Job: insulate the end of one wound stator tooth from its coil and hold the coil in place. One part must serve both ends of all twelve teeth. Origin on the motor axis at the stack's end face; x runs along the tooth, z away from the stack.

- Tooth 4.4 wide from x = 16.2 to 24.4; stacking pegs 1.2 x 0.25 at x = 19 and 25.2.
- Slot papers, 0.2 thick, stand 1.3 beyond the stack on both sides of the tooth.
- The coil builds 2.85 high at the yoke and 1.8 at the bore.
- At the rear end two pins, 0.8 x 4.7 with a knurled foot, at x = 25.1, y = ±2.7 take the wire ends and pass through a 1 mm board that rests on this part.
- Room: outside a 31 mm mandrel, inside a 54.4 mm bore, within 15° each side, below z = 5.7 at the front end.
- 283 V, 120 °C, potted in epoxy.
- 2,400,000 a year.

Thin walls, solder heat and a 120 °C winding point to PPS-GF40, injection moulded and parted at the face on the stack.

A saddle 4.8 mm wide and 1.8 high carries the wire round the end, with 0.5 mm corner radii. Below 1.3 mm it narrows to the tooth's 4.4, so the papers tuck in beside it and the plastic laps over their ends.

The coil stands 1.8 + 2.85 = 4.65 mm high at the yoke, so the outer cheek is 4.8. At the bore it stands 3.6, and so does the inner cheek, set back 0.05 from the mandrel.

The pin holes are 0.79 mm, a press fit for the pins' knurled feet, which bite into the plastic; on a plain pin the 0.01 mm of grip would be lost in the moulding tolerance. They start 1.7 mm above the steel, which keeps plastic under each pin. Notches with floors at 3.6 mm let the wire reach the pins below the board.

Sockets 1.3 wide and 0.5 deep clear the stacking pegs. At the other end they stay empty, so one mould serves both.

The part in CadQuery (millimetres):

```python
"""Tooth insulator. A saddle and two cheeks on the stack's end, which lap over the ends of the liners"""

import math

import cadquery as cq

LEAST_DRAFT = 0.5
INTERLOCK_D, INTERLOCK_H, TOOTH_INTERLOCK_X = 1.2, 0.25, (19, 25.2)  # half-sheared pegs, by which the die stacks the sheets
STATOR_BORE = 31
TOOTH_W = 4.4
SHOE_X = 16.2
YOKE_X = 24.4
LINER_T = 0.2
LINER_OVERHANG = 1.3
SADDLE_R, CHEEK_H, INNER_CHEEK_H, INNER_CHEEK_W, OUTER_CHEEK_W, OUTER_CHEEK_X, CHEEK_SETBACK = 0.5, 4.8, 3.6, 7.8, 11.4, 26.3, 0.05
PIN_D = 0.8
PIN_X = 25.1
PIN_Y = 2.7
PIN_FOOT = 1.7
PIN_SHELF = 3.6
PIN_GRIP = 0.01
PIN_SHELF_W = 2
GLUE_LINE = 0.05
SADDLE_H = LINER_OVERHANG + SADDLE_R
COIL_IN = SHOE_X + LINER_T
COIL_OUT = YOKE_X - LINER_T
COIL_EYE_W = TOOTH_W + 2 * LINER_T
TOOTH_PINS = [(PIN_X, -PIN_Y), (PIN_X, PIN_Y)]
TOOTH_INTERLOCKS = [(x, 0) for x in TOOTH_INTERLOCK_X]


def discs(places, d, height, z=0):
    return cq.Workplane("XY", origin=(0, 0, z)).pushPoints(places).circle(d / 2).extrude(height)


def drafted(x_min, x_max, width, height, angle):
    """A level section drawn up; its sides lean in by angle."""
    return (
        cq.Workplane("XY")
        .moveTo((x_min + x_max) / 2, 0)
        .rect(x_max - x_min, width)
        .extrude(height, taper=angle)
    )


def cheeks():
    """The cheeks stand between the bore and the coil, and behind the coil on the yoke."""
    bore_r = STATOR_BORE / 2 + CHEEK_SETBACK
    lean = INNER_CHEEK_H * math.tan(math.radians(LEAST_DRAFT))
    bore = cq.Workplane(obj=cq.Solid.makeCone(bore_r, bore_r + lean, INNER_CHEEK_H)).rotate((0, 0, 0), (0, 0, 1), 180)
    inner = drafted(0, COIL_IN, INNER_CHEEK_W, INNER_CHEEK_H, LEAST_DRAFT).cut(bore)
    outer = drafted(COIL_OUT, OUTER_CHEEK_X, OUTER_CHEEK_W, CHEEK_H, LEAST_DRAFT)
    return inner, outer


def liner_rebates():
    """Room for the ends of both liners, beside the saddle and under the cheeks."""
    return (
        cq.Workplane("XY")
        .box(YOKE_X - SHOE_X, OUTER_CHEEK_W - TOOTH_W / 2, LINER_OVERHANG, centered=False)
        .translate((SHOE_X, TOOTH_W / 2, 0))
        .mirror("XZ", union=True)
    )


def pin_shelves():
    """Two notches in the outer cheek, over whose floors the coil's ends reach the pins."""
    return (
        cq.Workplane("XY", origin=(0, 0, PIN_SHELF))
        .pushPoints(TOOTH_PINS)
        .rect(2 * PIN_SHELF_W, PIN_SHELF_W)
        .extrude(CHEEK_H)
    )


inner, outer = cheeks()
saddle = (
    cq.Workplane("XY")
    .box(YOKE_X - SHOE_X, COIL_EYE_W, SADDLE_H, centered=(False, True, False))
    .translate((SHOE_X, 0, 0))
    .faces(">Z")
    .edges("|X")
    .fillet(SADDLE_R)
)
insulator = (
    saddle.union(inner)
    .union(outer)
    .cut(liner_rebates())
    .cut(pin_shelves())
    .cut(discs(TOOTH_PINS, PIN_D - PIN_GRIP, CHEEK_H, PIN_FOOT))
    .cut(discs(TOOTH_INTERLOCKS, INTERLOCK_D + 2 * GLUE_LINE, 2 * INTERLOCK_H))
)

result = insulator
```
